Two of these halves, facing each other, press a pair of nickel braids on the live top of a Ø22 heater rod and keep them apart from the steel hose clip that squeezes them; it is about 350 °C there, at 230 V, and at least 3 mm of surface must lie between live metal and clip. Measured down from the rod's end, each braid covers 1 to 19 mm over 120° of the rod, is 2.5 thick loose and 2 when pressed, and sends out a Ø5 tail at 4.5; the clip, 9 wide, fits diameters from 25 to 40 and lies from 11 to 20. A fixed 2 mm metal tongue stands in the plane between the halves, which must also cover the rod's end, and 1,600 halves are used a year.

Steatite insulates at 350 °C and presses well, and 1,600 pieces a year justify a die. The half is dry-pressed square to its split and then fired, so everything has to open along that direction. Bore, outer lip, tail hole and roof all do.

Inside, a Ø26 seat matches the pressed braid, with 5 mm of wall out to the clip's Ø36 land. Each half, all but its roof, stops 2.5 mm short of the middle. That leaves a 5 mm split for the tongue, with 1.5 mm between it and each half, which follows its braid as that settles. The Ø25 mouth below the braid gives the same 1.5 to the rod.

A Ø38 lip, 2 mm high, keeps the clip from sliding off. The tail leaves through a 5.3 mm hole whose edge is 3.8 mm above the clip, the shortest surface path. A 3 mm roof rests on the rod's end and sets the cap's height. It must also cover that end: a 5 mm split right across would leave it bare and live for 1.5 mm on each side of the rod's own 2 mm slit, which ceramic fills. So the roof runs on by 1.5 mm, to 1 mm from the middle, over the central 24 mm of its width. That clears the tongue, which stays 16 mm from the axis, and still lets each half follow its braid by 1 mm before the two roofs meet.

The part in build123d (millimetres):

```python
"""Heater cap. One half of the split cap; its roof lies on the rod's live end, and covers it up to the rod's slit.
z = 0 is the underside of the lip; the rod's end lies at z = 22."""

from build123d import *

AFT = (0, 1, 0)
ON_BASE = (Align.CENTER, Align.CENTER, Align.MIN)
PLAY = 0.3  # under the braid, and on the diameter of the tail's hole
HEATER_D = 22
BRAID_T = 2
BRAID_Z = 3
TAIL_D = 5
TAIL_Z = 17.5
CAP_D, CAP_H, CAP_DEPTH, CAP_R = 38, 25, 22, 1.5
CAP_BORE, CAP_SPLIT = HEATER_D + 3, 5  # leaves each half 1.5 to rod and tab
ROOF_W, ROOF_SPLIT = 24, 2  # over the rod's end; each half can follow its braid by 1 more before the roofs meet
BAND_D = 36
BAND_Z = 2


def facing(places, way):
    """A location at each place, with its z along way."""
    return [Plane(origin=place, z_dir=way).location for place in places]


def holes(places, along, d, depth):
    with Locations(*facing(places, along)):
        Cylinder(d / 2, depth, align=ON_BASE, mode=Mode.SUBTRACT)


def disc(d, z0, z1, mode=Mode.ADD):
    with Locations((0, 0, z0)):
        Cylinder(d / 2, z1 - z0, align=ON_BASE, mode=mode)


def bore(d, z0, z1):
    disc(d, z0, z1, Mode.SUBTRACT)


def rims(builder, d, *heights):
    """The round edges of diameter d at these heights."""
    return [e for e in builder.edges().filter_by(GeomType.CIRCLE)
            if abs(e.radius - d / 2) < 0.001 and any(abs(e.arc_center.Z - z) < 0.001 for z in heights)]


with BuildPart() as cap:
    disc(CAP_D, 0, BAND_Z)
    disc(BAND_D, 0, CAP_H)
    fillet(rims(cap, BAND_D, CAP_H), CAP_R)
    bore(CAP_BORE, 0, CAP_DEPTH)
    bore(HEATER_D + 2 * BRAID_T, BRAID_Z - PLAY, CAP_DEPTH)
    holes([(0, 0, TAIL_Z)], AFT, TAIL_D + PLAY, CAP_D)
    split(bisect_by=Plane.XZ.offset(-CAP_SPLIT / 2), keep=Keep.BOTTOM)
    # The roof runs on into the split, and covers the rod's live end
    with Locations((0, CAP_SPLIT / 2, CAP_DEPTH)):
        Box(ROOF_W, (CAP_SPLIT - ROOF_SPLIT) / 2, CAP_H - CAP_DEPTH, align=(Align.CENTER, Align.MAX, Align.MIN))

result = cap.part
```
